- Joins a camera fork to the hollow shaft that rolls it, and houses the motor that swings the camera. Under water at 1 bar; dry inside.
- Datum: the shaft's axis at the rear face, y forward.
- Shaft: 25 mm thick for the first 9.7 mm, then a 22 mm nose to y = 16 with an O-ring round it, 23 mm across when free. An M5 set screw must meet the shaft's flat at y = 5.5.
- An electrical plug, 10.5 mm round, sits in front of the nose, with wires going forward.
- Two fork arms bolt to the sides, 68 mm apart, with M4 screws at y = 8 and 44, 21.5 mm above and below the axis.
- The motor lies crosswise at y = 37, 22 mm thick, reaching in from the right arm. Wires must pass behind it to its far end and to the left arm.
- Roll torque up to 5 N m. 20 a year.

This is a junction of bores that must seal against each other, so I mill it from one 6061 block, 68 x 56 x 54 mm, and anodise it black.

From the rear comes a 25 mm seat, 10 mm deep, then a 22 mm seat to 16 mm. The step matters: the free O-ring is 23 mm, so it passes the set screw's hole in the 25 mm part untouched and seals only in the narrower bore beyond. The set screw itself can then stand in the wet. At 5 N m the flat bears on the edge of its point, 1.75 mm off centre, with 5 / 0.00175 = 2.9 kN, or 201 MPa in the M5 thread. A 10.5 mm hole leads on to the middle and holds the plug.

The cross bore is 30 mm, centred at y = 34, 3 mm behind the motor. That leaves 1 mm in front of the motor and 7 mm behind it for the wires.

Each side face has an O-ring groove round this bore, 1.5 mm deep, inside the four M4 threads, so the screws stay outside the seal.

The model, in CadQuery:

```python
"""Fork base."""

import cadquery as cq

PITCH = {2: 0.4, 2.5: 0.45, 3: 0.5, 4: 0.7, 5: 0.8, 6: 1, 8: 1.25}  # ISO 261, coarse
CORD, GROOVE_W, GROOVE_H = 2, 2.7, 1.5  # O-ring cord and its groove, ISO 3601
BOX_Y = 300
YOKE_T = 12
ROLL_D = 25
ROLL_LOCK_Z = 38.5
ROLL_NOSE = 22
ROLL_STEP = 10
FORK_Y, FORK_W, FORK_L, FORK_H, FORK_BORE, FORK_BORE_Y, FORK_SOCKET = 345, 68, 56, 54, 30, 34, 16
FORK_WAY = 10.5
FORK_SCREWS = [(y, z) for y in (8, 44) for z in (-21.5, 21.5)]
LEAD = 0.8


def tapped(place, points, d, depth):
    """Blind threads, drilled two pitches deeper."""
    pitch = PITCH[d]
    threads = place.pushPoints(points).circle(d / 2).extrude(-depth)
    drills = place.pushPoints(points).circle((d - pitch) / 2).extrude(-(depth + 2 * pitch), combine=False)
    return threads.union(drills)


def ring_seat(place, d):
    """The outline of a face groove for an O-ring of bore d."""
    return place.circle((d + CORD + GROOVE_W) / 2).circle((d + CORD - GROOVE_W) / 2)


base = (
    cq.Workplane("XY")
    .box(FORK_W, FORK_L, FORK_H, centered=(True, False, True))
    .edges("|X")
    .fillet(3)
)

bore = cq.Workplane("YZ").center(FORK_BORE_Y, 0).circle(FORK_BORE / 2).extrude(FORK_W / 2, both=True)
base = base.cut(bore)

# Stepped roll socket and the way into the bore
socket = (
    cq.Workplane("XY")
    .polyline(
        [
            (0, 0),
            (ROLL_D / 2 + LEAD, 0),
            (ROLL_D / 2, LEAD),
            (ROLL_D / 2, ROLL_STEP),
            (ROLL_NOSE / 2 + LEAD, ROLL_STEP),
            (ROLL_NOSE / 2, ROLL_STEP + LEAD),
            (ROLL_NOSE / 2, FORK_SOCKET),
            (FORK_WAY / 2, FORK_SOCKET),
            (FORK_WAY / 2, FORK_BORE_Y),
            (0, FORK_BORE_Y),
        ]
    )
    .close()
    .revolve(360, (0, 0, 0), (0, 1, 0))
)
base = base.cut(socket)

# O-ring grooves and screw holes in both ends
for s in (1, -1):
    end = cq.Plane(origin=(s * FORK_W / 2, 0, 0), xDir=(0, 1, 0), normal=(s, 0, 0))
    groove = ring_seat(cq.Workplane(end).center(FORK_BORE_Y, 0), 34).extrude(-GROOVE_H)
    base = base.cut(groove).cut(tapped(cq.Workplane(end), FORK_SCREWS, 4, 11))

# Roll lock screw
lock = (
    cq.Workplane("XY", origin=(0, BOX_Y + YOKE_T + ROLL_LOCK_Z - FORK_Y, FORK_H / 2))
    .circle(5 / 2)
    .extrude(-FORK_H / 2)
)
result = base.cut(lock)
```
